- End plate of an oil cooler. It closes an opening in a bearing's sump, below the oil level, carries the cooler's tubes, and keeps water and oil apart.
- Datum: the opening's centre.
- Sump side: a 116 mm opening in a flat face 190 mm across, with a gasket between. Six M8 threads lie on a 136 mm circle.
- Tubes: three copper hairpins of 12 mm, with legs 55 mm apart, side by side at 28 mm. Their finned pack is 112 mm across and must come out with the plate.
- Water side: a 162 mm cover with its own gasket, held by the same six screws. It has two chambers, each over one row of three tube ends. The screws are evenly spaced, two of them on the line midway between the rows.
- 15 l/min of clean water; oil at 50 to 55 °C.
- One in each of 30 sets a year.

A leak here would put water in the bearing's oil, so the tube joints decide the design. The plate is 15 mm thick, and each tube is silver-soldered in a 12.1 mm hole. That leaves 0.05 mm all round for the solder to creep into, over the full 15 mm.

I use C360 brass. It takes silver solder together with copper, doesn't rust on the water side, and drills cleanly. The plate is turned from bar.

The six tube holes lie within 46 mm of the centre, well inside the opening. Once the screws are out, plate, tubes and fins draw out as one piece.

Six 9 mm holes pass the M8 screws, which clamp cover, plate and both gaskets together. Between the sump's opening and these holes there is 63.5 − 58 = 5.5 mm for the gasket to seal on. The plate's 176 mm diameter leaves another 15.5 mm outside them.

The part in OpenSCAD (millimetres):

```openscad
// Cooler plate.

$fn = 96;

COOLER_CIRCLE = 136;
COOLER_PORTS = 55;
COOLER_PLATE_T = 15;
COOLER_TUBE_D = 12;
COOLER_TUBE_PITCH = 28;
COOLER_PLATE_D = 176;
CLEAR_8 = 9;
SIDES = [-1, 1];
eps = 0.01;

module drill(d, depth) {
    translate([0, 0, -eps])
        cylinder(d = d, h = depth + 2 * eps);
}

module cooler_screws() {
    for (k = [0:5])
        rotate([0, 0, k * 360 / 6])
            translate([COOLER_CIRCLE / 2, 0, 0])
                children();
}

module cooler_tubes() {
    for (k = [-1:1], side = SIDES)
        translate([k * COOLER_TUBE_PITCH, side * COOLER_PORTS / 2, 0])
            children();
}

difference() {
    cylinder(d = COOLER_PLATE_D, h = COOLER_PLATE_T, $fn = 192);
    cooler_screws() drill(CLEAR_8, COOLER_PLATE_T);
    cooler_tubes() drill(COOLER_TUBE_D + 0.1, COOLER_PLATE_T);
}
```
